A prosthetic hand is held on its forearm by a sprung keeper plate in the wrist. The wearer pushes this part with a thumb to free the hand. Distances are from the wrist's axis, along the direction of the push.
- The keeper's edge lies at 20.1 mm and has an M2 thread, 4.2 mm deep.
- A metal ring stands from 20.5 to 22.5 mm, with a 3.1 mm hole.
- The plastic forearm outside it has a 3.6 mm hole, then a round pocket 8.8 mm across with its floor at 26.4 mm. The forearm's skin lies at 29.9 mm over the pocket's middle and falls by about 1 mm in 3 toward the hand.
- The keeper must move 1.8 mm inward. Its spring resists with up to 8 N.
- It is fitted last of these, from outside, and worn against clothing and damp skin.
- 200 a year.

The part must reach the keeper through a 3.1 mm hole and still offer a thumb something to press. All its forms but a slot are round, so it is turned from stainless 316L, and the slot is milled. Stainless 303 cuts more cleanly, but its sulphur lets sweat pit it and draw out nickel, which can inflame the skin. 316L stands damp skin, and its slower cutting matters little at 200 a year.

The M2 end is 3.5 mm long. A relief of 1.45 mm diameter behind the thread lets the shoulder seat flat on the keeper. The stem is 2.9 mm thick, 0.1 mm clear all round in the ring.

The stem's 8.5 mm length puts the head's underside at 28.6 mm, 2.2 mm above the pocket's floor. After the 1.8 mm stroke, 0.4 mm is left, so the head never stops the keeper short. The head is 8 mm across, 0.4 mm clear of the pocket, and 2.5 mm high: at rest its middle stands 1.2 mm proud of the skin. As the skin slopes, the top's edge stands only 0.1 mm proud toward the elbow but 2.4 mm toward the hand, where it can be found by touch. A slot 1.2 mm wide takes a screwdriver from outside.

The model, in CadQuery:

```python
"""Release button. z = 0 is its shoulder, on the keeper's edge 20.1 mm from the wrist's axis; z points outward, against the push."""

import cadquery as cq

CAP_SLOT = (1.2, 0.7)
BUTTON_STEM, BUTTON_HEAD, BUTTON_THREAD_L, BUTTON_RELIEF = (3, 8.5), (8, 2.5), 3.5, (1.45, 1.1)

FAR = 100
BUTTON_TOP = BUTTON_STEM[1] + BUTTON_HEAD[1]
# Corners (diameter, z)
BUTTON = [
    (1.4, -BUTTON_THREAD_L),
    (2, 0.3 - BUTTON_THREAD_L),
    (2, -BUTTON_RELIEF[1]),
    (BUTTON_RELIEF[0], -BUTTON_RELIEF[1]),
    (BUTTON_RELIEF[0], 0),
    (BUTTON_STEM[0] - 0.1, 0),
    (BUTTON_STEM[0] - 0.1, BUTTON_STEM[1]),
    (BUTTON_HEAD[0], BUTTON_STEM[1]),
    (BUTTON_HEAD[0], BUTTON_TOP - 0.6),
    (BUTTON_HEAD[0] - 1.2, BUTTON_TOP),
]

button = (
    cq.Workplane("XZ")
    .polyline([(d / 2, z) for d, z in [(0, -BUTTON_THREAD_L), *BUTTON, (0, BUTTON_TOP)]])
    .close()
    .revolve(360, (0, 0), (0, 1))
    .faces(">Z")
    .workplane(origin=(0, 0, BUTTON_TOP))
    .rect(2 * FAR, CAP_SLOT[0])
    .cutBlind(-CAP_SLOT[1])
)

result = button
```
